Each gripper has three of these sliding jaws, 3,600 a year, and the customer's fingers bolt to them. x runs outwards from the gripper's axis and z back from the finger face, in millimetres, jaws closed.

- Housing slot: 14.5 wide from z 1 to 9, then 23 wide to z 19.8. Its later coating takes 0.015 off each side.
- Drive: a wedge arm moves 11.5 along z and must push and pull the jaw 8 along x. Its T-head is 9.6 wide on a 5 web and slopes outwards with z, 35° off the axis. At z 18 its faces are at x 19.5 and 23.1.
- Front cover: reaches x 16.3, back at z 3.2.
- Fingers: M5 at x 22 and 38, each with a seat for an 8 H7 sleeve, 2.5 deep.
- Switch cam: 8.9 wide, sits at z 14.4, set anywhere between x 26.5 and 45.

Loads: 1,200 N pull along z, or 76 N m tipping the finger. Greased sliding.

Sliding under load on three sides and on the ramps calls for a hard skin over a tough core. The jaw is therefore 16MnCr5, milled, case-hardened and ground on guides, ramps and finger face.

The section is a T. The foot is 0.04 mm clear of the slot a side as machined, and 0.025 mm after coating. The 14 mm neck stays 0.25 mm clear, so it never guides. A 1,200 N pull puts about 7 MPa on the shoulders on average with the jaw open. Their ends are bevelled 20° to ride up on the grease, and pockets in shoulders and back hold more of it.

The inner end is a nose that starts at z 3.5 and runs under the cover. Its slanted slot is 10.4 mm wide for the T-head and 5.2 mm for the web. The spare width gives the grinding wheel's corner room to run out.

The cam channel is 9 mm wide with its floor at z 14.4. The outer finger hole, which lies under it, stops at 11.8 and leaves 2.6 mm between them.

CAD program (build123d, mm):

```python
"""Base jaw."""

from math import cos, radians, sin, tan
from build123d import *

EDGE = 0.3  # edge break
LEAD = 0.5  # lead-in chamfer
TAP_DRILL = {2: 1.6, 2.5: 2.05, 3: 2.5, 4: 3.3, 5: 4.2, 6: 5, 8: 6.8}
FOOT_W = 23
SHOULDER_Z = 9
SLOT_Z = 19.8
JAW_W, JAW_IN, JAW_OUT, JAW_CHAMFER = 14, 16.7, 43, 0.5
GUIDE_PLAY = 0.04  # a side, 0.025 once the slot is anodised; each jaw is graded to its measured slot and marked
RUN_OUT, RUN_OUT_ANGLE = 1, 20  # both ends of the shoulders are bevelled, so they ride up on the grease
GREASE_W, GREASE_DEPTH, GREASE_IN, GREASE_OUT, GREASE_Y = 1.5, 0.5, 23, 34, 9.2  # grease pockets in shoulders and back, between the loaded ends
FINGER_R, FINGER_PITCH, FINGER_M, SLEEVE_D, SLEEVE_DEPTH, SLEEVE_LEAD = 22, 16, 5, 8, 2.5, 0.4
FINGER_THREAD, FINGER_HOLE = 10.5, 11.8
RELIEF_W, RELIEF_Z = 0.8, 8.9  # the grinding wheel's run-out at the neck
CHANNEL_W, CHANNEL_Z = 9, 14.4
CHANNEL_END, CHANNEL_CORNER = 26.5, 1.6
RAMP = 35
NOSE_Z, RAMP_FACE, RAMP_LIP, RAMP_FLOOR = 3.5, 2.6, 5.6, 8.6
WEB_W = 5
ARM_GAP = 0.2
HOOK_SLOT_W = 10.4  # 0.4 wider than the T-head each side: the wheel's corner runs out there, and the room holds grease
STEP_X = 13.5
LIP_Z = 4.5
DOWN = (Align.CENTER, Align.CENTER, Align.MAX)
OUTWARD = (Align.MIN, Align.CENTER)
FAR = 60  # cuts run out this far


def spokes(angles, r=0):
    return [Rot(0, 0, a) * Pos(r, 0) for a in angles]


def from_rear(angles, r, z):
    return [place * Pos(0, 0, z) for place in spokes(angles, r)]


def from_front(angles, r, z):
    return [place * Rot(180, 0, 0) for place in from_rear(angles, r, z)]


def ramp_x(distance, z):
    """How far out a ramp plane lies at height z."""
    return (distance + z * sin(radians(RAMP))) / cos(radians(RAMP))


def ramp_plane():
    """Square to the ramps: x is the distance of a ramp plane, y runs across the jaw."""
    a = radians(RAMP)
    return Plane(origin=(0, 0, 0), x_dir=(cos(a), 0, -sin(a)), z_dir=(sin(a), 0, cos(a)))


def hole(d, depth, mouth=0, above=0):
    """A hole down from each current location, chamfered to the diameter mouth."""
    with Locations((0, 0, above)):
        Cylinder(d / 2, depth + above, align=DOWN, mode=Mode.SUBTRACT)
    if mouth:
        Cone(d / 2, mouth / 2, (mouth - d) / 2, align=DOWN, mode=Mode.SUBTRACT)


def tapped(m, thread, depth, mouth=0):
    hole(m, thread, mouth)
    hole(TAP_DRILL[m], depth)


def shoulder_ends():
    """Where each bevel of a jaw's shoulder begins, and the way it runs out."""
    return (ramp_x(RAMP_FACE, SHOULDER_Z + GUIDE_PLAY) + RUN_OUT, -1), (JAW_OUT - RUN_OUT, 1)


foot, back_z, shoulder_z, gap = FOOT_W / 2 - GUIDE_PLAY, SLOT_Z - GUIDE_PLAY, SHOULDER_Z + GUIDE_PLAY, (WEB_W + ARM_GAP) / 2
with BuildPart() as jaw:
    # Finger pad, with the nose that runs under the cover
    with BuildSketch():
        with Locations((JAW_IN, 0)):
            Rectangle(JAW_OUT - JAW_IN, JAW_W, align=OUTWARD)
    extrude(amount=NOSE_Z)
    chamfer(jaw.edges().group_by(Axis.Z)[0], JAW_CHAMFER)
    with BuildSketch(Plane.YZ):
        Polygon((0, NOSE_Z), (JAW_W / 2, NOSE_Z), (JAW_W / 2, shoulder_z), (foot - EDGE, shoulder_z), (foot, shoulder_z + EDGE),
                (foot, back_z - EDGE), (foot - EDGE, back_z), (0, back_z), align=None)
        mirror(about=Plane.YZ)
    extrude(amount=JAW_OUT)
    chamfer(jaw.edges().group_by(Axis.Z)[-1].sort_by(Axis.X)[-1], EDGE)
    with Locations((0, JAW_W / 2, RELIEF_Z), (0, -JAW_W / 2, RELIEF_Z)):
        Box(2 * FAR, 2 * EDGE, RELIEF_W, align=DOWN, mode=Mode.SUBTRACT)
    # Slanted face and the T-slot for the wedge
    with BuildSketch(ramp_plane()):
        with Locations((RAMP_FACE, 0)):
            Rectangle(FAR, FAR, align=(Align.MAX, Align.CENTER))
            Rectangle(RAMP_FLOOR - RAMP_FACE, WEB_W + ARM_GAP, align=OUTWARD)
        with Locations((RAMP_LIP, 0)):
            Rectangle(RAMP_FLOOR - RAMP_LIP, HOOK_SLOT_W, align=OUTWARD)
    extrude(amount=FAR, mode=Mode.SUBTRACT)
    # The slot's mouth: the step that the arm's tip meets, and the lead-in between the lips
    Box(STEP_X, FAR, LIP_Z, align=(Align.MIN, Align.CENTER, Align.MIN), mode=Mode.SUBTRACT)
    with BuildSketch(Plane.YZ):
        Polygon((-gap - LEAD, LIP_Z), (gap + LEAD, LIP_Z), (gap, LIP_Z + LEAD), (-gap, LIP_Z + LEAD), align=None)
    extrude(amount=ramp_x(RAMP_LIP, LIP_Z + 2 * LEAD), mode=Mode.SUBTRACT)
    # Bevels at the ends of the shoulders, and grease pockets
    for side in (1, -1):
        with BuildSketch(Plane.XZ.offset(side * JAW_W / 2)):
            for x, way in shoulder_ends():
                Polygon(*[(x, shoulder_z), (x + 2 * way * RUN_OUT, shoulder_z), (x + 2 * way * RUN_OUT, shoulder_z + 2 * RUN_OUT * tan(radians(RUN_OUT_ANGLE)))][::way], align=None)
        extrude(amount=side * FOOT_W, mode=Mode.SUBTRACT)
    with BuildSketch(Plane.XY.offset(shoulder_z), Plane.XY.offset(back_z - GREASE_DEPTH)):
        with Locations(*[((GREASE_IN + GREASE_OUT) / 2, y) for y in (-GREASE_Y, GREASE_Y)]):
            SlotCenterToCenter(GREASE_OUT - GREASE_IN, GREASE_W)
    extrude(amount=GREASE_DEPTH, mode=Mode.SUBTRACT)
    with Locations(*from_front([0], FINGER_R, 0), *from_front([0], FINGER_R + FINGER_PITCH, 0)):
        hole(SLEEVE_D, SLEEVE_DEPTH, SLEEVE_D + 2 * SLEEVE_LEAD)
        tapped(FINGER_M, FINGER_THREAD, FINGER_HOLE)
    # Channel for the switch cam
    with BuildSketch(Plane.XY.offset(CHANNEL_Z)):
        with Locations((CHANNEL_END, 0)):
            RectangleRounded(FAR, CHANNEL_W, CHANNEL_CORNER, align=OUTWARD)
        Polygon((JAW_OUT - LEAD, -CHANNEL_W / 2), (JAW_OUT, -CHANNEL_W / 2 - LEAD), (JAW_OUT, CHANNEL_W / 2 + LEAD), (JAW_OUT - LEAD, CHANNEL_W / 2), align=None)
    extrude(amount=FAR, mode=Mode.SUBTRACT)

result = jaw.part
```
